Drawer slides bind if the frame that holds them is too narrow or too wide, and a welded frame is never exact. This piece makes up the difference between an upright and its slides. 800 a year.

- Each upright carries six slides, 45 mm high, at 92 mm pitch.
- The upright's face is 40 mm wide with 5 mm corner radii.
- From upright to drawer side there are 15.2 mm, give or take 1 mm after welding. A slide needs 12.7 to 13.5 mm of that.
- Each slide is held by two M4 screws at one height. They are 16 mm apart on the front uprights, centred on the face, and 12 mm apart on the rear ones, centred 4 mm off its middle. One design should serve both.
- With a full drawer pulled out, each slide presses down on the front upright with about 300 N and lifts at the rear one with about 115 N. The clamped faces carry this.
- Fitters must be able to choose it after measuring the frame.

Six loose packers on each upright would be fiddly to hold, so one strip backs all six slides. It is 505 mm long, the five pitches plus one slide's height, and 28 mm wide. In front it lies within the upright's 30 mm of flat face; at the rear, where the screws sit off the middle, one edge runs 3 mm over the rounded corner.

The nominal thickness is 2 mm, which leaves a slide 13.2 mm. Cut from sheet of 1 to 3 mm in half-millimetre steps, the strip brings any frame within the stated error to within 0.25 mm of that. The room then stays between 12.95 and 13.45 mm, inside what a slide accepts.

At each slide a level slot, 21 x 5 mm, takes both M4 screws at either spacing, so front and rear use the same strip.

It is laser cut from aluminium sheet and left bare. It is only squeezed, and the sheet comes flat and even in thickness.

The part in CadQuery (millimetres):

```python
"""Slide shim. One strip serves a post's six slides; its Y is the cabinet's z"""

import cadquery as cq

DRAWERS = 6
DRAWER_PITCH = 92
OPENING_Z = 150
SLIDE_H = 45
SLIDE_Z = 31
SHIM_W, SHIM_T = 28, 2  # under the slides; picked from 1 to 3 thick in halves, to suit the welded frame
SLIDE_FIXED = (14, 30, 635, 647)
SLIDE_HEIGHTS = [OPENING_Z + SLIDE_Z + k * DRAWER_PITCH for k in range(DRAWERS)]

shim = (
    cq.Workplane("XY")
    .center(0, sum(SLIDE_HEIGHTS) / DRAWERS)
    .rect(SHIM_W, (DRAWERS - 1) * DRAWER_PITCH + SLIDE_H)
    .extrude(SHIM_T)
    .edges("|Z")
    .fillet(2)
    .faces(">Z")
    .workplane(origin=(0, 0, 0))
    .pushPoints([(0, y) for y in SLIDE_HEIGHTS])
    .slot2D(SLIDE_FIXED[1] - SLIDE_FIXED[0] + 5, 5)
    .cutThruAll()
)

result = shim
```
